Between neighbouring poles of a 400 V switch, something must part the terminals and the hot gas that the switch vents upward. It must go in from the front, without screws.

Datum: y from the middle of the moulded case toward its upper end, x out from its mounting face.

- The case ends at y = 85, and its front is at x = 70.
- Each partition has a groove in its end, 3.6 mm deep and open at the front, running down to x = 19.5. It narrows from 3.2 to 2.3 mm.
- A pocket in the front at y = 74 is 8 x 2.05 mm at its mouth and 7.5 mm deep, and tapers by 0.5 degrees a side.
- Vents span x = 25 to 62. Bolted bar joints lie at y = 122 and 147, at least 10 mm apart sideways.
- Above y = 164 the bars spread across this plane. A guard lies at x = 85. Over one of the panel's six switches it lies at x = 70 instead, with a 3 mm wide slot for each barrier, open at y = 69 and ending at y = 107.

9,600 a year.

A flat sheet can do this alone: 2 mm flame-retardant polycarbonate, cut on a steel-rule die, with no folds and no second part. At 9,600 a year the die is cheap tooling.

A 3 mm tongue slides down the case's groove and keeps the sheet upright. A 7.6 mm wide prong goes 7 mm into the pocket, where a drop of epoxy holds it. The pocket's taper alone can't be relied on to wedge the 2 mm sheet: such sheet commonly varies by 0.1 mm or more, and the pocket is 2.05 mm wide at its mouth and 1.93 mm at the prong's tip, so a 2.1 mm sheet won't enter and a 1.9 mm one isn't gripped. The case's designer is therefore asked to widen the pocket to 2.4 mm at its mouth. That leaves 2.28 mm at the prong's tip, enough for a sheet 0.2 mm too thick. The other way, the pocket narrows from 8 to 7.88 mm, where a die-cut 8 mm prong would jam; at 7.6 mm it has play. Once glued, a barrier stays with its switch. The short edge between prong and tongue lands on the case's front and sets the depth.

Beyond the case, the blade reaches 65 mm, to y = 150. That is past the centre of the farther joint and short of the place where the bars spread. It covers x = 6 to 60 there. Near the case, up to y = 91, it rises to x = 84, 1 mm under the guard, so gas finds little way over it there. Then it slopes down to x = 60 at y = 115, and from there on 25 mm stays open under the guard. Where the guard lies at x = 70, the high part stands through the slot, 2 mm short of its end, and 10 mm stays open beyond. In a 10 mm gap the sheet leaves about 4 mm on each side.

CAD program (build123d, mm):

```python
"""Phase barrier. Slides down the groove in a partition's end, until its prong is in its pocket, where epoxy holds it; y counts from the middle of the case."""

import math
from build123d import *

CASE_LENGTH = 170
CASE_DEPTH = 70
STRAP_SEAT = 20
BARRIER_THICK, BARRIER_LENGTH, BARRIER_TONGUE, BARRIER_SPAN = 2, 65, 3, (6, 60)
PRONG_AT, PRONG_SIZE, PRONG_BRIDGE = 74, (7.6, 7), 6  # the prong has play in its 8 mm pocket
PILLAR_LENGTH = 85


def spaced(count, pitch, middle=0):
    return [middle + (k - (count - 1) / 2) * pitch for k in range(count)]


def outline(points, radius=0):
    """A polygon whose corners are rounded: all by one radius, or each by its own."""
    radii = radius if isinstance(radius, list) else [radius] * len(points)
    leftward = sum(a[0] * b[1] - a[1] * b[0] for a, b in zip(points, points[1:] + points[:1])) > 0
    with BuildSketch(mode=Mode.PRIVATE) as shape:
        Polygon(*(points if leftward else points[::-1]), align=None)
        for r in sorted(set(radii) - {0}):
            corners = [p for p, own in zip(points, radii) if own == r]
            fillet([v for v in shape.vertices() if any(math.dist((v.X, v.Y), p) < 1e-6 for p in corners)], r)
    return shape.sketch


def flat(shape, thick, holes=()):
    """A flat piece on z = 0 with round holes (x, y, diameter)."""
    with BuildPart() as piece:
        with BuildSketch():
            add(shape)
            for x, y, d in holes:
                with Locations((x, y)):
                    Circle(d / 2, mode=Mode.SUBTRACT)
        extrude(amount=thick)
    return piece.part


(back, front), end = BARRIER_SPAN, CASE_LENGTH / 2
near, far = spaced(2, PRONG_SIZE[0], PRONG_AT)
tip, top = CASE_DEPTH - PRONG_SIZE[1], PILLAR_LENGTH - 1  # 1 mm under the guard, to back it
tongue = [(back, end), (STRAP_SEAT, end), (STRAP_SEAT, end - BARRIER_TONGUE), (CASE_DEPTH, end - BARRIER_TONGUE)]
prong = [(CASE_DEPTH, far), (tip, far), (tip, near), (top, near), (top, end + PRONG_BRIDGE)]
blade = [(front, end + PRONG_BRIDGE + top - front), (front, end + BARRIER_LENGTH), (back, end + BARRIER_LENGTH)]

result = flat(outline(tongue + prong + blade, [1, 0, 1, 0, 0, 1, 1, 3, 3, 3, 5, 5]), BARRIER_THICK)
```
